A robot's trunk needs a rear cover over its frame and electronics. It goes on late, from behind, when arms and cables are in place.

Zero lies in the base plate's underside, midway across and 55 mm ahead of its rear edge; y is rearward, z up. The base has M4 threads at x ±70, y 46. Six M4 spacers end at y 118, at x ±83 and z 38, 164 and 290. A flat lid, 202 × 416 mm from z 0, will close the back on the same six screws. Boards and fuses behind it must be reachable with the cover in place.

The chest cover ends at y 3.75 and has M4 threads facing us at x ±126, z 273. On each side a tongue of it, 15.5 mm high, reaches back at z 200 as far as y 58. A collar begins at z 420.5. Each shoulder needs a 150 mm opening round y −20, z 369. Each arm's cable leaves sideways at y 67, z 200, in a 7 mm hose that moves with the arm.

The shoulder caps turn past the trunk's sides at x ±138, so it must stay under 276 mm wide. Thirty a year.

The cables decide how this cover goes on. They already leave the trunk sideways, so each side has a 16.5 mm slot from the front edge back to a 24 mm hole: the shell slides on over them, and nothing is unplugged. The chest's tongues then fill the slots, with 0.5 mm of air above and below.

It is printed in PA12 powder, in one piece with 2.5 mm walls, and painted. It measures 274 × 116 × 427 mm; a mould of that size would not pay at thirty a year.

The back is flat, so that it lies on the six spacers and the lid lies flat on it. An opening of 184 × 398 mm gives access to the boards. Six tabs reach into it at the spacers, and the lid's screws clamp them. Angled facets join the back to the sides.

Two ledges, 4 mm thick, reach under the base and are screwed from below. Two more meet the chest's threads, with a 0.5 mm pad on each that keeps the seam even. Round cut-outs of 156 mm clear the shoulders.

The model, in build123d:

```python
"""Back shell, with ledges that are screwed to the frame and to the chest cover.

Here z = 0 lies 62 mm below the base plate's underside; x and y are the brief's.
"""

import math
from bisect import bisect
from functools import cache
from itertools import accumulate
from build123d import *

SHOULDER_Y = -24
SHOULDER_Z = 438
ARM_MOUNT = (100, 262)
CLEAR = {2: 2.4, 2.5: 2.9, 3: 3.4, 4: 4.5, 5: 5.5, 6: 6.6, 8: 9}
X, Y, Z = Vector(1, 0, 0), Vector(0, 1, 0), Vector(0, 0, 1)
CUT, KEEP = Mode.SUBTRACT, Mode.INTERSECT
FAR = 600


def polar(d, angle):
    return d / 2 * math.cos(math.radians(angle)), d / 2 * math.sin(math.radians(angle))


def both(half):
    """An outline that is symmetric about u = 0, from its right half."""
    return [*half, *((-p[0], *p[1:]) for p in reversed(half) if p[0])]


def across(axis, w):
    return Plane.YZ.offset(w) if axis.X else Plane.XZ.offset(-w) if axis.Y else Plane.XY.offset(w)


def joined(arcs):
    """A face from arcs (start, middle, end) and sharp corners, with lines between them."""
    edges = []
    for arc, following in zip(arcs, arcs[1:] + arcs[:1]):
        if len(arc) == 3:
            edges.append(Edge.make_three_point_arc(*arc))
        if (following[0] - arc[-1]).length > 1e-6:
            edges.append(Edge.make_line(arc[-1], following[0]))
    return Face(Wire(edges))


def outline(points):
    """A polygon through (u, v), or (u, v, radius) for a rounded corner."""
    arcs = []
    for before, here, after in zip(points[-1:] + points[:-1], points, points[1:] + points[:1]):
        p, r = Vector(here[:2]), sum(here[2:])
        a, b = (Vector(before[:2]) - p).normalized(), (Vector(after[:2]) - p).normalized()
        half = math.acos(max(a.dot(b), -1)) / 2
        leg = r / math.tan(half)
        arcs.append([p + a * leg, p + (a + b).normalized() * (r / math.sin(half) - r), p + b * leg] if r else [p])
    return joined(arcs)


def rect(u0, u1, v0, v1, r=0):
    return outline([(u0, v0, r), (u1, v0, r), (u1, v1, r), (u0, v1, r)])


def pad(width, height, at=(0, 0), r=0):
    return rect(at[0] - width / 2, at[0] + width / 2, at[1] - height / 2, at[1] + height / 2, r)


def disc(d, at=(0, 0)):
    return Face(Wire.make_circle(d / 2, Plane((*at[:2], 0))))


def slab(axis, sketch, start, end, mode=Mode.ADD):
    """Extrudes one sketch or several along an axis, from start to end."""
    faces = [across(axis, start) * face for face in (sketch if isinstance(sketch, list) else [sketch])]
    return extrude(faces, abs(end - start), dir=axis * math.copysign(1, end - start), mode=mode)


def drill(axis, d, spots, start=-FAR, end=FAR):
    slab(axis, [disc(d, at) for at in spots], start, end, CUT)


def posts(axis, d, spots, start, end):
    slab(axis, [disc(d, at) for at in spots], start, end)


def lofted(axis, sections, ruled=False):
    """A solid through (place, sketch) along an axis."""
    return Solid.make_loft([(across(axis, w) * face).outer_wire() for w, face in sections], ruled)


def oval(u0, u1, v0, v1, fullness):
    """A superellipse in a box: fullness 2 is an ellipse, 6 nearly square."""
    shape = lambda c: math.copysign(abs(c) ** (2 / fullness), c) / 2
    fine = [Vector((u0 + u1) / 2 + (u1 - u0) * shape(round(c, 9)), (v0 + v1) / 2 + (v1 - v0) * shape(round(s, 9)))
            for c, s in (polar(2, 90 + k) for k in range(361))]
    run = [0, *accumulate((b - a).length for a, b in zip(fine, fine[1:]))]
    spots = [(bisect(run, s) - 1, s) for s in (run[-1] * k / 24 for k in range(24))]
    points = [fine[i] + (fine[i + 1] - fine[i]) * ((s - run[i]) / (run[i + 1] - run[i])) for i, s in spots]
    return Face(Wire([Edge.make_spline(points, periodic=True, parameters=list(range(25)))]))


def evened(rows, count=18):
    """Rows at even steps, on curves that pass through the given ones and never overshoot them."""
    steps = [math.hypot(b[0] - a[0], max(abs(v - u) for u, v in zip(a[1:], b[1:]))) for a, b in zip(rows, rows[1:])]
    rates = [[(v - u) / h for u, v in zip(a, b)] for a, b, h in zip(rows, rows[1:], steps)]
    mean = lambda p, q: 2 * p * q / (p + q) if p * q > 0 else 0
    slopes = [rates[0], *(list(map(mean, a, b)) for a, b in zip(rates, rates[1:])), rates[-1]]
    starts, out = [0, *accumulate(steps[:-1])], []
    for s in (sum(steps) * i / (count - 1) for i in range(count)):
        k = bisect(starts, s) - 1
        t, h = (s - starts[k]) / steps[k], steps[k]
        out.append([(1 - t) ** 2 * ((1 + 2 * t) * a + t * h * p) + t * t * ((3 - 2 * t) * b + (t - 1) * h * q)
                    for a, b, p, q in zip(rows[k], rows[k + 1], slopes[k], slopes[k + 1])])
    return out


def sculpted(axis, rows, wall=0):
    """A smooth solid through rows of (place, u0, u1, v0, v1, fullness, lean); with a wall, the room inside it.

    lean is the share of the wall that lies along the axis: 0 on upright sides, 1 under a top, -1 over a bottom.
    """
    inner = []
    for w, u0, u1, v0, v1, fullness, lean in evened(rows):
        side = wall * math.sqrt(max(1 - lean * lean, 0.1))
        inner.append((w - wall * lean, oval(u0 + side, u1 - side, v0 + side, v1 - side, fullness)))
    return lofted(axis, inner)


BASE_Z = 62
FRAME_PLATE = 10
FRAME_HALF = 88
FRAME_Y = (-58, 55)
BACK_PLATE = 3.04
BACK_ROWS = (100, 226, 352)
RAIL_X = FRAME_HALF - FRAME_PLATE / 2
BACK_BOLTS = [(x, z) for x in (-RAIL_X, RAIL_X) for z in BACK_ROWS]
HEM_SCREWS = {"front": [(-70, -36), (70, -36)], "back": [(-70, 46), (70, 46)]}
BACK_FACE, LID_STANDOFF = FRAME_Y[1] + BACK_PLATE, 60
WALL, SEAM, LEDGE = 2.5, 0.5, 4


def upright(rows):
    """Rows of (z, half width, front, back, fullness, lean) of a body that is the same left and right."""
    return [(z, -half, half, *rest) for z, half, *rest in rows]


TORSO = upright([(44, 116, -112, 112, 3.2, 0), (150, 118, -114, 116, 3.2, 0), (250, 128, -120, 120, 3.2, 0),
                 (330, 143, -125, 122, 3.2, 0), (400, 160, -127, 122, 3.4, 0), (440, 166, -118, 118, 3.6, 0.25),
                 (470, 165, -101, 106, 3.9, 0.55), (495, 161, -76, 86, 4.2, 0.8), (512, 154, -44, 54, 4.4, 0.93),
                 (519, 146, -14, 22, 4.5, 1)])
TORSO_HALF, TORSO_SEAM, ARM_HOLE, NECKLINE = 137, 4, 156, (454, 478)
ARM_HOLE_AT, ARM_HOLE_FRONT = (SHOULDER_Y + 4, SHOULDER_Z - 7), SHOULDER_Y - 70
CHEST_FACETS = {
    0: [(-92, 30), (-105, 190, 900), (-109, 300, 300), (-116, 332), (-120, 392, 200), (-113, 460)],
    55: [(-88, 30), (-100, 190, 900), (-104, 308, 300), (-111, 340), (-116, 396, 200), (-110, 460)],
    150: [(-60, 30), (-72, 190, 900), (-88, 386, 300), (-93, 418), (-96, 440, 100), (-96, 460)],
}
CHEST_GROOVE = [(0, 408), (54, 408), (60, 414), (108, 422), (58, 417), (52, 411), (0, 411)]
PACK_BACK, PACK_TOP, PACK_HALF, PACK_FACET = BACK_FACE + LID_STANDOFF + WALL, 481, 102, 62
LID_Z = (62, PACK_TOP - 3)
LID_RIM = 9
SEAM_SCREWS, INSERT = [(-126, 335), (126, 335)], 8  # join the chest to the back
CABLE_EXIT, CABLE_SLOT = (FRAME_Y[1] + 12, ARM_MOUNT[1]), 16


def torso_skin(wall=0):
    """The trunk with its faceted front, flat sides and pack; with a wall, the room inside."""
    profile = lambda rows: outline([*((y + wall, *rest) for y, *rest in rows), (-200, 460), (-200, 30)])
    sections = sorted(((s * x, profile(rows)) for x, rows in CHEST_FACETS.items() for s in {1, -1 if x else 1}),
                      key=lambda section: section[0])
    with BuildPart() as skin:
        add(sculpted(Z, TORSO, wall))
        add(lofted(X, sections, True), mode=CUT)
        slab(Z, outline(both([(PACK_HALF + 11 - wall, 0), (PACK_HALF + 4 - wall, 130)])), 50, PACK_TOP - wall)
        slab(Z, outline(both([(TORSO_HALF - wall, -200), (TORSO_HALF - wall, PACK_FACET - 0.3 * wall),
                              (PACK_HALF - 0.6 * wall, PACK_BACK - wall)])), 0, FAR, KEEP)
    return skin.part


@cache
def torso_skins():
    return torso_skin(), torso_skin(WALL)


def above_neckline(gap):
    middle, side = (z + gap for z in NECKLINE)
    return joined([[Vector(-150, side), Vector(0, middle), Vector(150, side)], [Vector(150, FAR)], [Vector(-150, FAR)]])


def lid_outline(inset=0):
    return rect(inset + 1 - PACK_HALF, PACK_HALF - 1 - inset, LID_Z[0] + inset, LID_Z[1] - inset, 6)


half = "back"

skin, inside = torso_skins()
out, joint = -1 if half == "front" else 1, TORSO_SEAM - SEAM / 2
with BuildPart() as room:
    add(inside)
    slab(Z, [rect(x - 9, x + 9, *sorted((y - 7 * out, 200 * out))) for x, y in HEM_SCREWS[half]], BASE_Z - LEDGE, BASE_Z, CUT)
    slab(Y, [pad(32, 14, (1.08 * x, z)) for x, z in SEAM_SCREWS], joint - INSERT - LEDGE, joint + LEDGE, CUT)
with BuildPart() as shell:
    add(skin)
    add(room.part, mode=CUT)
    seam, (y, z), slot = TORSO_SEAM + out * SEAM / 2, CABLE_EXIT, (CABLE_SLOT + out * SEAM) / 2
    slab(X, outline([(seam, 55), (200 * out, 49 + 7 * out), (200 * out, PACK_TOP + 1), (seam, PACK_TOP + 1),
                     (seam, z + slot), (y, z + slot), (y, z - slot), (seam, z - slot)]), -FAR, FAR, KEEP)
    drill(X, 24, [CABLE_EXIT])
    slab(X, (disc(ARM_HOLE, ARM_HOLE_AT) & rect(ARM_HOLE_FRONT, FAR, 0, FAR)).face(), -FAR, FAR, CUT)
    drill(Z, CLEAR[4], HEM_SCREWS[half], 0, BASE_Z)
    if half == "front":
        slab(Y, above_neckline(0), -FAR, FAR, CUT)
        slab(Y, outline(both(CHEST_GROOVE[1:-1])), -FAR, 0, CUT)
        drill(Y, 5, SEAM_SCREWS, joint, joint - INSERT - 1)
    else:
        posts(Y, 10, SEAM_SCREWS, joint, seam)
        hatch = lid_outline(LID_RIM) - [pad(30, 16, (1.1 * x, z), 6) for x, z in BACK_BOLTS]
        slab(Y, hatch.face(), PACK_BACK - WALL - 1, FAR, CUT)
        drill(Y, CLEAR[4], BACK_BOLTS + SEAM_SCREWS)
        drill(Y, 8.4, SEAM_SCREWS, joint + LEDGE, FAR)

result = shell.part
```
